Finger and thumb pull this grip to unlatch an optical module from a crowded switch panel. Positions in mm: x back from the rear face of the module's flange, y and z from the nose's axis.

- It slides 5 forward on a nose 25.4 wide and 10.6 high, which ends at x = -13.8. The flange's front face is at x = -1.3.
- It pulls two latch arms, at y = 13.7 to 15.8 on either side, with tips at x = -12.9. Each has two prongs with outer faces at z = ±2.6 and barbs out to ±3.4. The barbs' rear faces start at x = -11.35 and are undercut by 15°.
- The arms are already in place, so it must join them by a push from the front, without tools.
- Pull 100 N, push 80 N.
- Panel room 45 x 21; up to 17 in front of the datum.
- Flame rating V0, 70 °C, at most two side cores in the tool.
- 100,000 a year.

Glass-filled PBT, rated V0, is stiff enough to hold the snap at 70 °C and moulds in one shot. Walls are about 1.2 mm.

Inside, two shelves on each side, 1.2 to 1.4 mm thick, run above and below the fork. Their inner faces are 5.6 mm apart at the rear and, with draft, 5.4 mm at their front ends, so each prong bends up to 0.7 mm on the way in and then springs out ahead of the shelf's end. Those ends slope by 15° to match the barbs, and a pull draws the two together. At 100 N each shelf end bears 25 / (0.7 x 2.1) = 17 MPa.

One slide forms the hollow from the rear. Another undercuts the shelf ends through four openings in the front wall.

The rear end stops 0.3 mm short of the flange, while the arm tips are 0.4 mm from the front wall. A push therefore goes into the flange and spares the arms. A lip and three ribs on each side give grip; the ribs stand 0.6 mm proud.

CAD program (CadQuery, mm):

```python
"""Release sleeve."""

from math import radians, tan
import cadquery as cq

HALF_W = 18
FLANGE_T = 1.3
FLANGE_R = 1.2
FACE_DRAFT = 0.5
NOSE_HALF_W = 12.7
NOSE_HALF_H = 5.3
NOSE_R = 0.8
PLAY = 0.1
ARM_IN = 13.7
ARM_OUT = 15.8
FORK_H = 2.6
BARB_X = -11.3
UNDERCUT = 15
SLEEVE_X, SLEEVE_END, SLEEVE_HALF_W, SLEEVE_HALF_H = -14.5, -FLANGE_T - 0.3, 17.25, 6.7
RIB_X, RIB_PITCH, RIBS, RIB_Y, RIB_R, LIP_R = -10.5, 2.5, 3, 16.85, 1, 1.25  # three ribs behind a larger lip
RIM_T, RIM_HALF_W, RIM_HALF_H = 1.3, 18.2, 7.6
SLEEVE_WALL, SLEEVE_PLAY, SHELF_T = 1.2, 0.15, 1.2
SIDES = (1, -1)


def stepped(*steps):
    """An outline symmetric about the x axis, from runs of (x0, x1, half width)."""
    half = [(x, y) for x0, x1, y in steps for x in (x0, x1)]
    return [(x, -y) for x, y in half] + half[::-1]


def core(plane, x, y, width, height, depth, r=0):
    """A rectangular core that narrows by the face draft, with corners r."""
    inset = depth * tan(radians(FACE_DRAFT))
    near = cq.Sketch().rect(width, height)
    far = cq.Sketch().rect(width - 2 * inset, height - 2 * inset)
    if r:
        near = near.vertices().fillet(r).reset()
        far = far.vertices().fillet(r - inset).reset()
    return (
        cq.Workplane(plane)
        .center(x, y)
        .placeSketch(near, far.moved(cq.Location((0, 0, depth))))
        .loft(ruled=True)
    )


def sleeve_outside():
    lip = SLEEVE_X + LIP_R
    rim_x = SLEEVE_END - RIM_T
    outline = stepped((SLEEVE_X, lip, RIB_Y), (lip, SLEEVE_END - RIM_T / 2, SLEEVE_HALF_W))
    plan = (
        cq.Sketch()
        .polygon(outline + outline[:1])
        .push([(lip, side * RIB_Y) for side in SIDES])
        .circle(LIP_R)
        .reset()
        .push([(RIB_X + n * RIB_PITCH, side * RIB_Y) for n in range(RIBS) for side in SIDES])
        .circle(RIB_R)
        .reset()
        .clean()
        .vertices()
        .filter(lambda v: abs(abs(v.Y) - SLEEVE_HALF_W) < 0.01 and v.X < rim_x)
        .fillet(0.4)
        .reset()
    )
    body = (
        cq.Workplane("XY")
        .placeSketch(plan)
        .extrude(SLEEVE_HALF_H, taper=FACE_DRAFT)
        .faces(">Z")
        .edges()
        .filter(lambda e: e.Center().x < rim_x)
        .fillet(0.8)
    )
    rim = (
        cq.Workplane("XY")
        .center(SLEEVE_END - RIM_T / 2, 0)
        .rect(RIM_T, 2 * RIM_HALF_W)
        .extrude(RIM_HALF_H, taper=FACE_DRAFT)
        .faces(">Z")
        .edges("|X")
        .fillet(FLANGE_R)
    )
    half = body.union(rim)
    return half.union(half.mirror("XY"))


def sleeve_cores():
    # The hollow with shelves round each fork, drawn out rearward, and four pins that undercut the shelves' ends, drawn out forward
    bore_w, bore_h = NOSE_HALF_W + SLEEVE_PLAY, NOSE_HALF_H + SLEEVE_PLAY
    length, side, shelf = SLEEVE_END - SLEEVE_X, ARM_OUT + 0.3, FORK_H + 0.2
    rear = cq.Plane(origin=(SLEEVE_END, 0, 0), xDir=(0, 1, 0), normal=(-1, 0, 0))
    hollow = core(rear, 0, 0, 2 * (bore_w + PLAY), 2 * (bore_h + PLAY), length, NOSE_R)
    for low, high in ((-bore_h, -shelf - SHELF_T), (-shelf, shelf), (shelf + SHELF_T, bore_h)):
        hollow = hollow.union(core(rear, 0, (low + high) / 2, 2 * side, high - low, length - SLEEVE_WALL, 0.3))

    ledge = [(BARB_X + (abs(z) - FORK_H) * tan(radians(UNDERCUT)), z) for z in (bore_h, 0, -bore_h)]
    beyond = (
        cq.Workplane("XZ")
        .polyline(ledge + [(0, -bore_h), (0, bore_h)])
        .close()
        .extrude(HALF_W, both=True)
    )
    front = cq.Plane(origin=(SLEEVE_X, 0, 0), xDir=(0, 1, 0), normal=(1, 0, 0))
    pins = [
        core(
            front,
            y * (ARM_IN + side - PLAY) / 2,
            z * (2 * shelf + SHELF_T) / 2,
            side - ARM_IN + 2 * PLAY,
            SHELF_T + 0.8,
            length,
        ).cut(beyond)
        for y in SIDES
        for z in SIDES
    ]
    return [hollow] + pins


sleeve = sleeve_outside()
for tool in sleeve_cores():
    sleeve = sleeve.cut(tool)

result = sleeve
```
